A frameless motor with a 0.6 mm air gap needs a housing that holds its stator and lower bearing in line and leads heat into the plate beneath. Heights are from that plate's top. The bearing is 28 mm outside and lies from 3 to 11; its ring must slide in. The stator stack is 85 mm outside and lies from 18 to 41. Its windings reach 5.5 mm below the stack, up to 80.6 mm across, which leaves a bare rim 2.2 mm wide. The plate has a 30.4 mm hole and four M4 clearance holes at radius 30. A 100 mm cap sits at 52, centred by an 85 mm spigot 2 mm deep, and its four M3 screws at radius 46.2 reach 9 mm into the housing. Peak torque is 3.3 Nm. Ten a year, in a ventilated box.

Everything that must be concentric here is round, so the housing is turned from aluminium 6061-T6, which also carries the stator's heat down to the plate. Bearing seat and stator seat both open upward and can be bored in one clamping; that protects the 0.6 mm air gap.

The bearing seat is 28.02 mm, a sliding fit. The stator seat is 85.05 mm, which leaves room for a film of adhesive. Below it the bore narrows to 82.6 mm, and the ledge carries only the stack's bare rim. The floor lies 7 mm under the stack, so the windings clear it by 1.5 mm.

An outside diameter of 100 mm leaves a 7.5 mm wall, with the M3 threads near its middle. They are 10.5 mm deep in 13 mm holes. The 11 mm floor takes the M4 threads, and a 30 mm spigot centres the housing.

CAD program (build123d, mm):

```python
"""Motor housing."""

import math
from build123d import *

MOTOR_D = 100
MOTOR_H = 52
MOTOR_FLOOR = 11
STATOR_Z = 18
SPIGOT_D = 30
SPIGOT_H = 3
MOTOR_FOOT_R = 30
CAP_SCREW_R = 46.2
BEARING_OD = 28
BEARING_ROOM_D = 22
LOWER_BEARING_Z = 3
FRAMELESS_MOTOR_OD = 85  # stator's outer diameter


def polar(radius, angle):
    return radius * math.cos(math.radians(angle)), radius * math.sin(math.radians(angle))


def turned(profile):
    """A solid of revolution about z from its (radius, z) corners."""
    with BuildPart() as solid:
        with BuildSketch(Plane.XZ):
            Polygon(*profile, align=None)
        revolve(axis=Axis.Z)
    return solid.part


MOTOR_FOOT_HOLES = [polar(MOTOR_FOOT_R, 45 + 90 * k) for k in range(4)]
CAP_HOLES = [polar(CAP_SCREW_R, 45 + 90 * k) for k in range(4)]
STATOR_SEAT_D, WINDING_ROOM_D = FRAMELESS_MOTOR_OD + 0.05, FRAMELESS_MOTOR_OD - 2.4
BEARING_SEAT_R = BEARING_OD / 2 + 0.01  # H7: the bearing's outer ring slides in
HOUSING_OUTSIDE = [(SPIGOT_D / 2 - 0.5, -SPIGOT_H), (SPIGOT_D / 2, 0.5 - SPIGOT_H), (SPIGOT_D / 2, 0), (MOTOR_D / 2 - 0.5, 0), (MOTOR_D / 2, 0.5), (MOTOR_D / 2, MOTOR_H)]
HOUSING_INSIDE = [(STATOR_SEAT_D / 2 + 0.5, MOTOR_H), (STATOR_SEAT_D / 2, MOTOR_H - 0.5), (STATOR_SEAT_D / 2, STATOR_Z), (WINDING_ROOM_D / 2, STATOR_Z),
                  (WINDING_ROOM_D / 2, MOTOR_FLOOR), (BEARING_OD / 2 + 0.5, MOTOR_FLOOR), (BEARING_SEAT_R, MOTOR_FLOOR - 0.5), (BEARING_SEAT_R, LOWER_BEARING_Z),
                  (BEARING_ROOM_D / 2, LOWER_BEARING_Z), (BEARING_ROOM_D / 2, -SPIGOT_H)]
CAP_THREAD_L, CAP_DRILLED = 10.5, 13

blank = turned(HOUSING_OUTSIDE + HOUSING_INSIDE)
with BuildPart() as housing:
    add(blank)
    with Locations([(x, y, MOTOR_FLOOR) for x, y in MOTOR_FOOT_HOLES]):
        Hole(2, MOTOR_FLOOR)  # M4
    with Locations([(x, y, MOTOR_H) for x, y in CAP_HOLES]):
        Hole(1.5, CAP_THREAD_L)  # M3
        Hole(1.25, CAP_DRILLED)

result = housing.part
```
